A drone's computer is cooled by a 40 mm fan that must breathe only outside air, about 1.2 l/s, from two inlets in the roof. Measure from the centre of the fan's front face, x forward, z up. The fan has a 38 mm bore and M3 screws at y and z = ±16, driven from the front. The inlets lie within x = 1 to 24 and y = ±19, in a roof whose underside is at z = 71.4; a foam seal fills the last 1.4 mm. A camera's rear end stands at x = 17, z = 35 to 55, in front of the path. Two bracket arms under the roof leave 45.5 mm between them. Rain that gets in must drain to a deck opening below, from x = −8 to 7. Quantity: 400 a year.

The path has to start under the roof, step back behind a camera and widen again at the fan. A mould for that hollow shape would need a split and a joint, so I print it in one piece in PA12 with 1.2 mm walls.

It is 44 mm wide, to pass between the bracket arms. Behind the camera its front wall draws back to x = 14, which leaves 3 mm of air. The passage there is 17.6 × 41.6 mm, so 1.2 l/s moves at only 1.6 m/s. The mouth has a flat rim, 2.5 mm wide, for the foam.

Four tubes of 8.4 mm cross the duct to the fan's screws. They let a driver through from the front without opening the air path. The floor slopes to a sump below the fan's bore, with a 2.5 mm hole over the deck opening. Surface tension holds about 12 mm of water over such a hole, and the fan's suction of up to 52 Pa holds 5 mm more, but with a plain hole the water spills into the fan at 8 mm above the outlet. So the hole runs on through a spout of the same bore, 12 mm long, under the floor. That raises the 8 mm to 20 mm, 3 mm more than the 17 mm that can stand.

Water that runs down the rear wall would also end in the fan's opening. A lip across that wall, 5 mm deep at its middle, makes it drip in front of the opening. A straight lip would drip onto the upper tubes, along which water can creep back to the wall beside the opening. This one falls toward its middle and its edge, so the water leaves it between the tubes. Past the lip the air moves at about 3 m/s. Its dynamic pressure there is about 5 Pa, a tenth of what the fan can give.

The model, in CadQuery:

```python
"""Air duct. The fan draws outside air from the roof's inlets, down behind the camera. The sump's hole lies over the deck opening.
Here x points aft and z up from the deck: the centre of the fan's front face is at x = -98, z = 52."""

import cadquery as cq

CLEAR = {2: 2.4, 2.2: 2.6, 2.5: 2.9, 2.9: 3.4, 3: 3.4, 4: 4.5}
SHELL_H = 120
DUCT_WALL, DUCT_HALF, DUCT_X, DUCT_SEAL = 1.2, 22, (-125, -95), (2, 1.4, 2.5)  # the air duct's mouth under the roof; its seal: thickness, squeezed, width
ROOF_H = 4
ROOF_T = 1.8
SEAL_GAP = 1.2
RACK_X = -67
COMPUTER_Z = 52
FAN_HOLES = [(y, z) for y in (-16, 16) for z in (-16, 16)]

BOSS_TOP = SHELL_H + SEAL_GAP + ROOF_H - ROOF_T
SINK_H = 15
FAN_T = 10
FAN_X, DUCT_TOP = RACK_X - 6 - SINK_H - FAN_T, BOSS_TOP - DUCT_SEAL[1]
DUCT_SUMP = (-102, COMPUTER_Z - 26)
DUCT_SPOUT = 12  # length under the floor: its head of water overcomes surface tension and the fan's suction
DUCT = [(FAN_X, DUCT_SUMP[1]), (FAN_X, 74), (-92, 80), (-92, 112), (DUCT_X[1], DUCT_TOP), (DUCT_X[0], DUCT_TOP), (DUCT_X[0], 116), (-112, 108), (-112, 83), (-119, 74), (-119, 30), (-106, DUCT_SUMP[1])]
DUCT_LIP = [(0, 69.5), (21.4, 75.9), (21.4, 77.1), (0, 70.7), (-21.4, 77.1), (-21.4, 75.9)]  # y and z of its front edge, lowest between the upper tubes

screws = [(y, COMPUTER_Z + z) for y, z in FAN_HOLES]
rear = DUCT[-2][0]
fan_face = cq.Workplane("YZ", origin=(FAN_X, 0, 0))
fan_wall = cq.Workplane("YZ", origin=(FAN_X - DUCT_WALL, 0, 0))
spout = cq.Workplane("XY", origin=(DUCT_SUMP[0], 12, DUCT_SUMP[1] - DUCT_SPOUT))

body = cq.Workplane("XZ").polyline(DUCT).close().extrude(DUCT_HALF, both=True)
inside = (
    cq.Workplane("XZ").polyline(DUCT).close()
    .offset2D(-DUCT_WALL, "intersection")
    .extrude(DUCT_HALF - DUCT_WALL, both=True)
)
duct = body.cut(inside).union(fan_face.pushPoints(screws).circle(8.4 / 2).extrude(rear - FAN_X))

# The lip rises from its front edge to the rear wall, and throws that wall's water off in front of the fan's opening.
lip_edge = cq.Workplane("YZ", origin=(FAN_X - DUCT_WALL - 5, 0, 0)).polyline(DUCT_LIP).close().val()
lip = cq.Workplane(obj=cq.Solid.extrudeLinear(lip_edge, [], cq.Vector(12, 0, 3)))
duct = duct.union(lip.intersect(body))

mouth = cq.Workplane("XY", origin=(sum(DUCT_X) / 2, 0, DUCT_TOP)).box(
    DUCT_X[1] - DUCT_X[0] - 2 * DUCT_SEAL[2], 2 * (DUCT_HALF - DUCT_SEAL[2]), 4 * DUCT_WALL
)
duct = (
    duct.cut(mouth)
    .cut(fan_face.center(0, COMPUTER_Z).circle(36 / 2).extrude(-DUCT_WALL))
    .cut(fan_wall.pushPoints(screws).circle(6.2 / 2).extrude(rear - FAN_X + DUCT_WALL))
    .cut(fan_face.pushPoints(screws).circle(CLEAR[3] / 2).extrude(-DUCT_WALL))
    .union(spout.circle(2.5 / 2 + DUCT_WALL).extrude(DUCT_SPOUT + DUCT_WALL))
    .cut(spout.circle(2.5 / 2).extrude(DUCT_SPOUT + DUCT_WALL))
)

result = duct
```
